Design the first reduction gear in the wheel drive of a robot vacuum cleaner; we need 100,000 a year. It turns on a fixed Ø2 steel pin between two walls 9 mm apart, in grease. Heights are from the wall on the motor's side. The motor's acetal pinion has 12 teeth of module 0.5, lies 14 mm away and spans 0.2 to 4.6 mm. The next gear is acetal too, with 48 teeth of module 0.6, 18 mm away, from 5.0 to 8.5 mm. Both have 20 degree teeth. This stage must reduce 3.67:1 and drive the next 4:1. The peak torque on your gear is 0.0175 N m, and it runs at about 1,460 rpm. The motor-side wall has a free groove round the pin, at 3.1 mm radius, 2 wide and 0.5 deep.

The ratios fix 44 teeth of module 0.5 and a pinion of 12 teeth of module 0.6. I mould both as one piece, so no joint carries the torque. Both neighbours are acetal, so this one is PA6: unlike plastics wear each other less.

The pinion carries 0.0175/0.0036 = 4.9 N. Over 3.5 mm of shared width, with a form factor of 0.3, that is about 8 MPa. Twelve teeth would be undercut, so they are shifted out by 0.3 module and the wheel's teeth in by as much.

The gear is 8.6 mm long, which leaves 0.2 mm at each wall. Its wheel ends 1 mm short of the next gear. A hub of Ø7.6 stands out 0.3 mm, so the wheel's teeth never rub on the motor-side wall. At the other wall the pinion bears with its whole end, teeth included. The web is dished to 1.9 mm to keep its thickness nearer the teeth's. The gate lies on the hub at 3.1 mm radius, and its scar runs in the groove.

The model, in build123d:

```python
"""First wheel gear. z = 0 is the end of its hub, 0.2 mm above the motor-side wall."""

import math
from build123d import *

DRAFT = 1
PLAY = 0.2
WHEEL_STAGES = [(0.5, 12, 44), (0.6, 12, 48), (0.6, 14, 60)]  # 62.9 : 1
SHIFT = 0.3
BACKLASH = 0.05
GEAR_ROOM = 9
PIN_D = 2
THRUST = 0.3
GEAR_GATE = 3.1
GATE_D = 1.2


def polar(r, angle, about=(0, 0)):
    return about[0] + r * math.cos(math.radians(angle)), about[1] + r * math.sin(math.radians(angle))


def circles(d, *places):
    with BuildSketch() as sketch:
        with Locations(*places or [(0, 0)]):
            Circle(d / 2)
    return sketch.sketch


def ring(outside, inside, *places):
    return circles(outside, *places) - circles(inside, *places)


def outline(points, r=0):
    if sum(a[0] * b[1] - a[1] * b[0] for a, b in zip(points, [*points[1:], points[0]])) < 0:
        points = points[::-1]
    with BuildSketch() as sketch:
        Polygon(*points, align=None)
        if r:
            fillet(sketch.vertices(), r)
    return sketch.sketch


def profile(*path):
    """A closed outline through points; a pair of points is an arc through the first to the second."""
    edges, here = [], path[0]
    for step in (*path[1:], path[0]):
        if isinstance(step[0], tuple):
            edges.append(Edge.make_three_point_arc(here, *step))
            here = step[1]
        elif math.dist(here, step) > 1e-6:
            edges.append(Edge.make_line(here, step))
            here = step
    face = Face(Wire(edges))
    return Sketch([face if face.normal_at().Z > 0 else -face])


def prism(sketch, start, end, draft=DRAFT, on=Plane.XY):
    """The sketch at start, extruded to end; it narrows on the way by its draft."""
    way, solids = Vector(0, 0, math.copysign(1, end - start)), []
    for face in sketch.faces():
        solid = Solid.extrude(face.moved(Pos(0, 0, start)), (0, 0, end - start))
        if draft and abs(end - start) > 3.001:
            solid = solid.draft([f for f in solid.faces() if abs(f.normal_at().Z) < 0.5], Plane((0, 0, start), z_dir=way), draft)
        solids.append(solid.moved(on.location))
    return Part(solids)


def revolved(sketch, at=(0, 0)):
    """A section in (r, z), revolved about the upright through at; its seam lies at the rear."""
    return Part([Solid.revolve(Plane.XZ.rotated((0, 0, -90)) * face, 360, Axis.Z).moved(Pos(*at)) for face in sketch.faces()])


def boss(sketch, start, end, draft=DRAFT, on=Plane.XY):
    add(prism(sketch, start, end, draft, on))


def pocket(sketch, start, end, draft=DRAFT, on=Plane.XY):
    add(prism(sketch, start, end, draft, on), mode=Mode.SUBTRACT)


def through(sketch, start, end, on=Plane.XY):
    pocket(sketch, start, end, 0, on)


def lead_in(d, mouth, way, at=(0, 0), size=0.4):
    add(revolved(outline([(0, mouth), (d / 2 + size, mouth), (d / 2, mouth + way * size), (0, mouth + way * size)]), at), mode=Mode.SUBTRACT)


def gear_outline(module, teeth):
    """Involute teeth of 20 degrees, one of them on +x. Pinions are shifted out and wheels in."""
    shift = SHIFT if teeth < 17 else -SHIFT
    pressure, pitch = math.radians(20), module * teeth / 2
    base, root, tip = pitch * math.cos(pressure), pitch - (1.25 - shift) * module, pitch + (0.95 + shift) * module
    involute = lambda a: math.tan(a) - a
    at_base = (module * (math.pi / 2 + 2 * shift * math.tan(pressure)) - BACKLASH) / (2 * pitch) + involute(pressure)
    half = lambda r: math.degrees(at_base - involute(math.acos(min(base / r, 1))))
    low = max(base, root)
    mid, path = (low + tip) / 2, []
    for k in range(teeth):
        flank = lambda r, side: polar(r, 360 * k / teeth + side * half(r))
        path += [flank(root, -1), flank(low, -1), (flank(mid, -1), flank(tip, -1)), flank(tip, 1), (flank(mid, 1), flank(low, 1)), flank(root, 1)]
    return profile(*path)


def toothed(module, teeth, start, end):
    boss(gear_outline(module, teeth), start, end, 0)


def dished(module, teeth, hub, face, way):
    """Thins a gear's web from one face."""
    through(ring(module * (teeth - 3.2) - 3, hub), face, face + way * 1.6)


def gear_hub(gate):
    return 2 * gate + GATE_D + PLAY


def compound_gear(big, small):
    """A wheel from one stage and the pinion of the next, bored for a pin."""
    with BuildPart() as gear:
        toothed(big[0], big[2], THRUST, 3.8)
        toothed(small[0], small[1], 3.8, GEAR_ROOM - 2 * PLAY)
        dished(big[0], big[2], gear_hub(GEAR_GATE), THRUST, 1)
        boss(circles(gear_hub(GEAR_GATE)), 0, THRUST)
        through(circles(PIN_D + 0.12), 0, GEAR_ROOM)
        lead_in(PIN_D + 0.12, 0, 1, size=0.3)
        lead_in(PIN_D + 0.12, GEAR_ROOM - 2 * PLAY, -1, size=0.3)
    return gear.part


result = compound_gear(*WHEEL_STAGES[:2])
```
